Carries the rotor of a small motor and drives a planetary gear. Positions run along the axis from the inner face of the front bearing, plus toward the rear.

- Front bearing 5 × 13 × 4 mm, from −4 to 0.
- Sun gear, 8 mm wide with a 4.985 H6 bore, from −13.5 to −5.5. It must not slip.
- Magnet rotor, bore 17 mm, 24 mm long, from 3 to 27.
- Rear bearing 8 × 16 × 5 mm, from 29.5 to 34.5, pushed forward by a 20 N spring washer.
- Angle magnet, 6 mm across and 2.5 mm thick, magnetised across its diameter, with its face at 35.5. A sensor reads it from behind.
- Peak torque 0.55 N·m, at up to 1,670 rpm in both directions.
- 2,000 a year.

Everything on this shaft must run true, and the magnet at its tail must not be short-circuited by the metal round it. Austenitic 303 stainless is practically non-magnetic and turns well, so I turn the shaft from bar and grind both bearing journals.

The front journal is 5 k5, 13.5 mm long, and takes both bearing and sun. In the sun's bore that gives a press of at least 0.008 mm. At 0.55 N·m the 5 mm section sees 22 MPa in shear.

A 7 mm shoulder seats the front bearing. Behind it a 19 mm collar, 1.5 mm thick, stops the rotor, which is bonded on a 16.96 mm seat. A 10 mm step then seats the rear bearing on an 8 mm journal. The magnet is bonded in a 6.05 mm pocket, 2.5 mm deep, so it ends flush with the shaft.

The magnet is still partly short-circuited: the rear bearing's steel inner ring surrounds its first 1.5 mm, only 1 mm away. The shaft can't cure that within the brief: the bearing ends at 34.5 and the magnet's face is set at 35.5, which leaves 1 mm behind the ring for a magnet 2.5 mm thick.

So the lead engineer has to choose before the shaft is made. Either the magnet's face moves to 37 and the sensor back by the same 1.5 mm: the tail then grows by 1.5 mm with the pocket still 2.5 mm deep, and the magnet runs from 34.5 to 37, behind the ring. Or the face stays at 35.5, and the sensor has to work with the weaker field. I advise the first.

CAD program (OpenSCAD, mm):

```openscad
// Rotor shaft, along z with plus toward the rear. The inner face of the front bearing is at z = -10.

$fn = 96;

STAGE_1_Z = -23.5;
SHIELD_Z = 19.5;
MAGNET_Z = 23;
// [diameter, z, chamfer]: the outside, then the inside
ROTOR_SHAFT = [
    [[5.005, STAGE_1_Z, 0.3], [5.005, -10], [7, -10], [7, -8.5], [19, -8.5, 0.3], [19, -7], [16.96, -7], [16.96, 17, 0.5], [10, 17], [10, SHIELD_Z],
     [8.005, SHIELD_Z], [8.005, 25.5, 0.3]],  // journals k5
    [[0, STAGE_1_Z], [0, MAGNET_Z], [6.05, MAGNET_Z], [6.05, 25.5]]
];

function reversed(list) = [for (i = [len(list) - 1 : -1 : 0]) list[i]];

function toward(at, p, distance) = at + (p - at) / norm(p - at) * distance;

// The corners [radius, z] of a turned profile with its chamfers: up the outside, and down the inside.
function outline(profile) =
    let (
        rows = concat(profile[0], reversed(profile[1])),
        points = [for (row = rows) [row[0] / 2, row[1]]],
        n = len(points)
    )
    [for (k = [0 : n - 1])
        each len(rows[k]) > 2
            ? [for (p = [points[(k + n - 1) % n], points[(k + 1) % n]]) toward(points[k], p, rows[k][2])]
            : [points[k]]];

module half_section(profile) {
    polygon(outline(profile));
}

module shaft() {
    rotate_extrude()
        half_section(ROTOR_SHAFT);
}

shaft();
```
